We need the lower half of the flooded fairing over the aft bay of an underwater vehicle; two a year. Measure from the hull's axis and the bay's aft seam.

- Frame rings 275.6 mm across and 20 mm wide are centred on the seams at 0 and 510 mm, and a third stands at 325 mm.
- The end rings have M4 threads 6 mm inside each seam, 75° to each side of the keel line.
- The next skins start 0.3 mm beyond the seams.
- Cowls outside clear a radius of 140.4 mm.
- The flanks stay open from 79° upward, for the thruster mounts.
- Keel rails 30 mm wide run behind, 38° from the keel line, with their outer faces at 130 mm. They lie in notches of the rings that are open to the skin.
- Another notch in each ring, 17.5 mm wide at the keel line, leads water on to the middle bay, which is open below.

Buoyancy blocks are bonded inside, up to 27° each side of the keel, and lift 12 N together. When the crane raises the hull, the bay must drain beside them. Fresh water, wet and dry in turn.

The room between rings and cowls is 2.6 mm, and the load is small: 12 N from the foam and, as the hull leaves the water, at most some 100 N from what has yet to drain, or 25 N a screw. So a 2 mm sheet does. 5052 aluminium stands up to fresh water and rolls well. The shape is a plain part of a cylinder: holes and slots are laser cut in the flat, then the sheet is rolled to 138 mm inside radius, 0.2 mm off the rings, and painted.

It is 509.4 mm long, which leaves 0.3 mm at each seam, and spans 79° each side of the keel. Four 4.5 mm holes take the M4 screws.

Two drain slots, 160 × 12 mm with round ends, lie 41° from the keel line, clear of the foam's edge at 27°. They stand over the keel rails, but some 7 mm stays free behind the sheet for water to reach them, through the rings' notches too. What lies lower than the slots runs out by the notches at the keel line and the middle bay.

CAD program (CadQuery, mm):

```python
"""Aft lower skin, drawn upside down: its crown, at +Z, is the keel line. X runs forward along the hull's axis from the aft seam; SEAMS and DRAINS_X count from the tail's tip."""

from math import cos, radians, sin
import cadquery as cq

HULL_R = 140
SKIN = 2
INNER_R = HULL_R - SKIN
SEAMS, SEAM_GAP = (145, 655, 840, 1222), 0.6
SLOT_ANGLE = 11  # half of the open slot along each flank
SKIN_SCREW_ANGLES, SKIN_SCREW_OFF = (15, 165, 195, 345), 6
DRAINS_X, DRAIN_LENGTH, DRAIN_WIDTH, DRAIN_ANGLE = (400, 1035), 160, 12, 41
CLEAR = {3: 3.4, 4: 4.5, 5: 5.5, 6: 6.6, 8: 9}


def round_z(r, angle):
    return (r * cos(radians(angle)), r * sin(radians(angle)))


def round_x(x, r, angle):
    return cq.Vector(x, r * cos(radians(angle)), r * sin(radians(angle)))


def square_to_sheet(angle):
    """A workplane just inside the sheet, at an angle from the crown, with its x along the hull's axis."""
    return cq.Workplane(cq.Plane(round_x(0, INNER_R - 3, 90 - angle), (1, 0, 0), round_x(0, 1, 90 - angle)))


start, end = SEAMS[:2]
length = end - start

# A rolled sheet that arches over the X axis
result = (
    cq.Workplane("YZ", origin=(SEAM_GAP / 2, 0, 0))
    .moveTo(*round_z(INNER_R, SLOT_ANGLE))
    .lineTo(*round_z(HULL_R, SLOT_ANGLE))
    .threePointArc(round_z(HULL_R, 90), round_z(HULL_R, 180 - SLOT_ANGLE))
    .lineTo(*round_z(INNER_R, 180 - SLOT_ANGLE))
    .threePointArc(round_z(INNER_R, 90), round_z(INNER_R, SLOT_ANGLE))
    .close()
    .extrude(length - SEAM_GAP)
)

for s in (1, -1):
    # a screw at each corner
    screws = (
        square_to_sheet(s * (90 - SKIN_SCREW_ANGLES[0]))
        .pushPoints([(SKIN_SCREW_OFF, 0), (length - SKIN_SCREW_OFF, 0)])
        .circle(CLEAR[4] / 2)
        .extrude(8)
    )
    drain = (
        square_to_sheet(s * DRAIN_ANGLE)
        .center(DRAINS_X[0] - start, 0)
        .slot2D(DRAIN_LENGTH, DRAIN_WIDTH)
        .extrude(8)
    )
    result = result.cut(screws).cut(drain)
```
